At each side of a wheelchair's reclining back, a link joins the hinge to the aluminium upright that carries the back. Taking the hinge axis as datum with the back upright, the upright is 30 mm deep, has its middle 35 mm ahead, starts 93 mm up, and has M6 threads 115 and 155 mm up; the hinge runs in a flanged bush, 16 mm inside, 18 outside and 8 long under its flange. Each link carries 2.3 kN, mostly along the back, as the back swings through 75°, and should also offer an M6 thread for accessories 24 mm ahead and 43 mm up. It lives outdoors, and 4,000 are needed a year.

The force runs along the back, but hinge and upright are 35 mm out of line, so the link bends with 2.3 kN x 35 mm = 80 N m. Its weakest section is at the first upright screw: 30 mm wide, 8 thick, less a 6.6 mm hole. Bending and direct load together make about 80 MPa there, well within S355.

The bush asks for the 8 mm thickness, so that its whole sleeve is held. Its 18 mm bore is reamed.

A flat plate does the job, laser cut with no bends. It is rounded about the hinge, leans forward over the 35 mm offset in wide curves, and ends in a straight strip as wide as the upright, so the two edges line up. Two 6.6 mm holes take the upright's screws, and an M6 thread stands where accessories need it.

The model, in FreeCAD:

```python
"""Back hinge arm. x points ahead and z up, with the back upright; the hinge axis lies at x = 22, z = 157, not at the origin."""

import math
import FreeCAD as App
import Part
from FreeCAD import Vector

Y = Vector(0, 1, 0)
ARM_T = 8
BACK_HINGE = (22, 157)
UPRIGHT_X = 57
HINGE_SCREWS = (272, 312)
HINGE_BLANK = (46, 200)


def outline(points):
    """A face on XZ through corners (x, z) or (x, z, radius)."""
    spots, ends = [Vector(p[0], 0, p[1]) for p in points], []
    for k, (spot, p) in enumerate(zip(spots, points)):
        if len(p) < 3:
            ends.append((spot,))
            continue
        after = (k + 1) % len(spots)
        back, on = spots[k - 1] - spot, spots[after] - spot
        half = back.getAngle(on) / 2
        room = [v.Length * (0.49 if len(q) > 2 else 0.98) for v, q in ((back, points[k - 1]), (on, points[after]))]
        run = min(p[2] / math.tan(half), *room)
        back.normalize()
        on.normalize()
        middle = (back + on).normalize()
        ends.append((spot + back * run, spot + middle * (run * (1 - math.sin(half)) / math.cos(half)), spot + on * run))
    edges = []
    for here, there in zip(ends, ends[1:] + ends[:1]):
        if len(here) > 1:
            edges.append(Part.Arc(*here).toShape())
        edges.append(Part.LineSegment(here[-1], there[0]).toShape())
    return Part.Face(Part.Wire(edges))


def side_holes(points, d, y0=-1, y1=ARM_T + 1):
    return [Part.makeCylinder(d / 2, y1 - y0, Vector(x, y0, z), Y) for x, z in points]


def flat_plate(points, thick, drilled=()):
    """A plate in the side view, from y = 0, with holes (diameter, places)."""
    plate = outline(points).extrude(Y * thick)
    for d, places in drilled:
        for hole in side_holes(places, d):
            plate = plate.cut(hole)
    return plate


x, z = BACK_HINGE

result = flat_plate(
    [(x - 19, z - 20, 17), (x + 20, z - 20, 17), (64, 185, 40), (72, 235), (72, 326, 8), (42, 326, 8), (42, 250, 60), (x - 17, 185, 40)],
    ARM_T,
    [(18, [BACK_HINGE]), (6.6, [(UPRIGHT_X, z) for z in HINGE_SCREWS]), (6, [HINGE_BLANK])],
)
Part.show(result)
```
